- Handle of a hot-swap drive tray: shuts it, and pushes it out of its bay.
- Datum: the pivot, lever shut; x rearwards, z towards the hinge side. It opens 55°.
- A steel claw plate, 1.0 thick and 9.5 wide, lies against it at x = -7.4, z = -12.5 to 2.2, with 2.4 holes at z = -9.5 and -0.8.
- Bezel: front edges at x = -4.5, channel 11.4 wide between them.
- A catch hook, 7 wide and 1.3 thick, has its rear face at x = -6.4 and its nose at z = -45.8. It must hold the lever with 1 mm of overlap.
- Bay face: x = -4.5, z = 6.5 to 9.5. Push the tray out at least 4 mm against 25 N.
- Nothing in front of x = -10.5.
- 0.5 l/s of air passes through; label 8 x 13.
- 50 N at the finger end. Indoors; 300,000 a year.

A stiff handle with windows, a hook's nest and a heel in one piece suits zinc die casting, with one slide for the nest; it is then painted. The panel is cored from behind to keep the walls even.

The finger tip ends 47.8 mm from the pivot and stands 3 mm above the vented part, so that it can be gripped. The heel's corner is 9.4 mm from the pivot. It meets the bay's face after about 16° and pushes the tray out by 6.2 mm: 25 × 9.4 / 46 = 5.1 N at the finger, before friction.

Four windows, 8 mm wide, open 164 mm², so the air runs at 3 m/s. A bar behind the nest has its front face 0.3 mm behind the hook and a sloped edge that pushes the hook aside on closing.

Two 2.2 mm studs pass through the claw plate and are staked. The label's recess is 9.6 x 14.4 mm.

CAD program (FreeCAD, mm):

```python
"""Lever."""

import math

import FreeCAD as App
import Part
from FreeCAD import Vector

FILLET = 0.4
FRONT = -0.3
PIVOT = (4.2, 32.2)
LEVER_Y, LEVER_FRONT, LEVER_BACK, LEVER_WALL, LEVER_EDGE = 6.7, -9, FRONT - PIVOT[0], 1.6, 0.7
LEVER_TOP, PANEL_END, VENT_FACE, LEVER_KNEE, LEVER_TIP = 5, -15.4, -5.8, -42, -47.8
LIP_X, LIP_Z = LEVER_FRONT + 1.2, LEVER_TOP + 0.8
STEP_Z = 3.6  # the rear corner is lower, to clear the bay's edge as it swings
HEEL_X, HEEL_Y, HEEL_Z = -6.5, 3, 6.8  # behind the lip, the heel pushes on the bay's face and unplugs the drive
SKIRT_Y, SKIRT = 5.4, ((LEVER_BACK, -13.3), (-1.2, -14.6), (-1.2, -39.7), (LEVER_BACK, -42.7))
WINDOW_W, WINDOWS = 8, ((-23, -18.5), (-30, -24.5), (-37, -31.5), (-43.5, -38.5))
LABEL_W, LABEL_Z = 9.6, (-9.8, 4.6)
STUD_D, STUD_Z, STUD_HEAD, STUD_HEAD_H = 2.2, (-9.5, -0.8), 3.2, 0.8
CAM_T = 1
CAM_X = LEVER_FRONT + LEVER_WALL
CAM_Z = (-12.5, 2.2)
HOOK_X, HOOK_Z, HOOK_T, OVERLAP, LATCH_GAP, CATCH_Y = -2.2, -13.6, 1.3, 1, 0.3, 3.5
BAR_X, BAR_Z = HOOK_X + LATCH_GAP - PIVOT[0], HOOK_Z - OVERLAP - PIVOT[1]  # the lever's bar behind the hook
NEST_X, NEST_Z = BAR_X - HOOK_T - 2 * LATCH_GAP, BAR_Z + OVERLAP + LATCH_GAP
NEST_Y = CATCH_Y + 1  # wider than the side play of lever and catch together
DRAFT = math.tan(math.radians(1))


def patch(x, u0, u1, v0, v1, r=0):
    """Draws a rectangle between two pairs of edges, at x."""
    if not r:
        corners = [Vector(x, u0, v0), Vector(x, u1, v0), Vector(x, u1, v1), Vector(x, u0, v1)]
        return Part.makePolygon(corners + corners[:1])
    arcs = []
    for u, v, start in ((u1 - r, v0 + r, -90), (u1 - r, v1 - r, 0), (u0 + r, v1 - r, 90), (u0 + r, v0 + r, 180)):
        angles = [math.radians(start + a) for a in (0, 45, 90)]
        arcs.append(Part.Arc(*[Vector(x, u + r * math.cos(a), v + r * math.sin(a)) for a in angles]))
    edges = []
    for arc, following in zip(arcs, arcs[1:] + arcs[:1]):
        edges += [arc.toShape(), Part.LineSegment(arc.EndPoint, following.StartPoint).toShape()]
    return Part.Wire(edges)


def flared(x0, x1, u0, u1, v0, v1, r=0):
    """A block that starts as a patch at x0 and widens by the draft on its way to x1."""
    d = abs(x1 - x0) * DRAFT
    end = patch(x1, u0 - d, u1 + d, v0 - d, v1 + d, r + d if r else 0)
    return Part.makeLoft([patch(x0, u0, u1, v0, v1, r), end], True)


def slab(points, half):
    """A side outline, extruded to both sides."""
    corners = [Vector(x, -half, z) for x, z in points]
    return Part.Face(Part.makePolygon(corners + corners[:1])).extrude(Vector(0, 2 * half, 0))


def stud(x, u, v, d, grip, head, height, staked):
    """A stud whose end is upset to a head beyond what it grips; before staking, the same metal stands as a plain tail."""
    length = grip if staked else grip + height * (head / d) ** 2
    shape = Part.makeCylinder(d / 2, length, Vector(x, u, v), Vector(1, 0, 0))
    if staked:
        shape = shape.fuse(Part.makeCylinder(head / 2, height, Vector(x + grip, u, v), Vector(1, 0, 0)))
    return shape


def lever_side():
    """The lever's outline from the side: its front from lip to tip, and its back from tip to lip."""
    tip = LEVER_FRONT + 0.2
    front = [(LEVER_FRONT, LIP_Z), (LEVER_FRONT, PANEL_END), (VENT_FACE, WINDOWS[0][1]), (VENT_FACE, LEVER_KNEE), (tip, -45.4), (tip, LEVER_TIP)]
    back = [(tip + 1, LEVER_TIP), (LEVER_BACK, -44.2), (LEVER_BACK, STEP_Z), (LIP_X, LEVER_TOP), (LIP_X, LIP_Z)]
    return front, back


staked = True

front, back = lever_side()
skirt_x = SKIRT[1][0]

# the sides are drafted towards the front
front_y = LEVER_Y - (LEVER_BACK - LEVER_FRONT) * DRAFT
bottom = LEVER_TIP - 1
corners = [
    Vector(LEVER_BACK, -LEVER_Y, bottom),
    Vector(LEVER_BACK, LEVER_Y, bottom),
    Vector(LEVER_FRONT, front_y, bottom),
    Vector(LEVER_FRONT, -front_y, bottom),
]
sides = Part.Face(Part.makePolygon(corners + corners[:1])).extrude(Vector(0, 0, -2 * bottom))
lever = slab(front + back, LEVER_Y + 1).common(sides)


def on_front(vertex):
    """Whether a vertex is a corner of the front's outline."""
    return any(math.hypot(vertex.X - x, vertex.Z - z) < 1e-3 for x, z in front)


front_edges = [e for e in lever.Edges if abs(e.CenterOfMass.y) > 1 and all(on_front(v) for v in e.Vertexes)]
lever = lever.makeChamfer(LEVER_EDGE, front_edges)

# the tip's corners are rounded
rounded = patch(0, -LEVER_Y - 0.1, LEVER_Y + 0.1, LEVER_TIP - 0.1, 2 * LEVER_TOP, 2.2)
lever = lever.common(Part.Face(rounded).extrude(Vector(LEVER_FRONT, 0, 0)))

# the heel
heel = slab([(LEVER_FRONT, STEP_Z), (HEEL_X, STEP_Z), (HEEL_X, HEEL_Z), (LIP_X, HEEL_Z), (LEVER_FRONT, LIP_Z)], HEEL_Y)
heel_edge = [e for e in heel.Edges if (e.CenterOfMass - Vector(HEEL_X, 0, HEEL_Z)).Length < 1e-3]
lever = lever.fuse(heel.makeFillet(FILLET, heel_edge))

# the skirt enters the bezel
lever = lever.fuse(slab(SKIRT, SKIRT_Y))

# the bar with its lead-in, and the hook's nest in front of it
lever = lever.fuse(
    slab([(BAR_X, BAR_Z), (BAR_X + 0.3, BAR_Z), (LEVER_BACK, BAR_Z + 1.3), (LEVER_BACK, -44), (BAR_X, -44)], NEST_Y)
)
lever = lever.cut(
    slab([(BAR_X, LEVER_TIP), (BAR_X, NEST_Z), (NEST_X + 0.8, NEST_Z), (NEST_X, NEST_Z - 0.9), (NEST_X, LEVER_TIP)], NEST_Y)
)

for span in WINDOWS:
    lever = lever.cut(flared(skirt_x, LEVER_FRONT, -WINDOW_W / 2, WINDOW_W / 2, *span, 0.5))

# the panel is cored from behind
for x, half, z in (
    (CAM_X, SKIRT_Y - 0.1, CAM_Z[0] - 0.5),
    (CAM_X, WINDOW_W / 2, PANEL_END + 0.5),
    (VENT_FACE + 0.4, WINDOW_W / 2 - 0.1, WINDOWS[0][1] + LEVER_WALL),
):
    core = flared(x, 0, -half, half, z, CAM_Z[1] + FILLET)
    lever = lever.cut(core.makeFillet(FILLET, [e for e in core.Edges if e.CenterOfMass.x < -0.1]))

# the label's recess
label = patch(LEVER_FRONT, -LABEL_W / 2, LABEL_W / 2, *LABEL_Z, 0.3)
lever = lever.cut(Part.Face(label).extrude(Vector(0.25, 0, 0)))

for z in STUD_Z:
    lever = lever.fuse(stud(CAM_X, 0, z, STUD_D, CAM_T, STUD_HEAD, STUD_HEAD_H, staked))

result = lever.removeSplitter()
Part.show(result)
```
